- Second reduction gear in the wheel drive of a floor robot: takes 3:1 from the gear before it and passes 29:11 to the next.
- Turns on a fixed steel pin of 2 mm, between two bosses whose faces are 5.7 mm apart. Datum: the lower face.
- Driver: 12 teeth, module 0.5, shift +0.15, 12 mm to one side, teeth up to 2.75.
- Driven: 29 teeth, module 0.6, shift −0.15, 12 mm to the other side, from 2.95 to 5.45. It overlaps this gear in plan.
- All teeth have a pressure angle of 25°.
- Worst torque 59 mN m, both ways, at about 670 rpm.
- Greased, in a closed case.
- Needed: 200,000 a year.

Both ratios and centres are given, so the teeth follow: a wheel of 36 at module 0.5 below and a pinion of 11 at module 0.6 above, shifted opposite to their mates.

The pinion decides the material. 59 mN m over 3.3 mm is 18 N; on 2.5 mm of face with a form factor of 0.4 that makes 30 MPa, under half of what acetal bears. Acetal also slides well on a bare steel pin, so no bush is needed. Wheel and pinion are injection moulded in one piece and lie in one mould half.

The wheel is 2.5 thick and ends 0.3 below the driven gear that passes over it. The whole gear is 5.4 long, which leaves 0.15 of play at each boss.

A ring 0.7 deep is sunk into the wheel's underside, which thins the web to 1.8. The bore is 2.1, with a chamfer at the bottom that finds the pin in assembly.

The part in CadQuery (millimetres):

```python
"""Middle cluster gear. z = 0 is the wheel's underside, 0.15 above the face of the lower boss."""

import math
import cadquery as cq

PIN = 2.0
WHEEL = (36, 0.5, -0.15)
MIDDLE_PINION = (11, 0.6, 0.15)
PRESSURE_ANGLE = 25
BACKLASH = 0.1
FACE = 2.5
LAYER = 2.8
GEAR_L = FACE + LAYER + 0.1


def polar(r, degrees):
    return r * math.cos(math.radians(degrees)), r * math.sin(math.radians(degrees))


def contour(plane, points):
    """A closed outline. A point of four numbers is reached by an arc through the first two."""
    outline = plane.moveTo(*points[-1][-2:])
    for point in points:
        if len(point) == 4:
            outline = outline.threePointArc(point[:2], point[2:])
        else:
            outline = outline.lineTo(*point)
    return outline.close()


def gear(teeth, module, shift, start, end):
    """Involute spur teeth with fully rounded roots, the first on +x."""
    pitch, pressure, step = teeth * module / 2, math.radians(PRESSURE_ANGLE), 360 / teeth
    base, tip, root = pitch * math.cos(pressure), pitch + module * (1 + shift), pitch - module * (1.25 - shift)
    thick = module * (math.pi / 2 + 2 * shift * math.tan(pressure)) - BACKLASH / 2
    foot = max(base, root + 0.35 * module)

    def flank(r, side, k):
        roll = math.acos(base / r)
        return polar(r, k * step + side * math.degrees(thick / 2 / pitch + math.tan(pressure) - pressure - math.tan(roll) + roll))

    def tooth(k):
        return [polar(root, (k - 0.5) * step) + flank(foot, -1, k), flank(pitch, -1, k) + flank(tip, -1, k), flank(tip, 1, k), flank(pitch, 1, k) + flank(foot, 1, k)]

    points = [point for k in range(teeth) for point in tooth(k)]
    return contour(cq.Workplane("XY", origin=(0, 0, start)), points).extrude(end - start)


def recess(outer, inner, depth, angle):
    """A ring-shaped pocket from z = 0 up, narrowing by the draft angle on both walls."""
    draft = depth * math.tan(math.radians(angle))
    return (
        cq.Workplane("XZ")
        .polyline([(inner / 2, 0), (outer / 2, 0), (outer / 2 - draft, depth), (inner / 2 + draft, depth)])
        .close()
        .revolve(360, (0, 0, 0), (0, 1, 0))
    )


def cluster(wheel, pinion, length):
    return (
        gear(*wheel, 0, FACE)
        .union(gear(*pinion, FACE, length))
        .faces("<Z")
        .workplane(origin=(0, 0, 0))
        .cskHole(PIN + 0.1, PIN + 0.1 + 2 * 0.3, 90)
        .cut(recess((wheel[0] - 7) * wheel[1], 5.5, 0.7, 3))
    )


result = cluster(WHEEL, MIDDLE_PINION, GEAR_L)
```
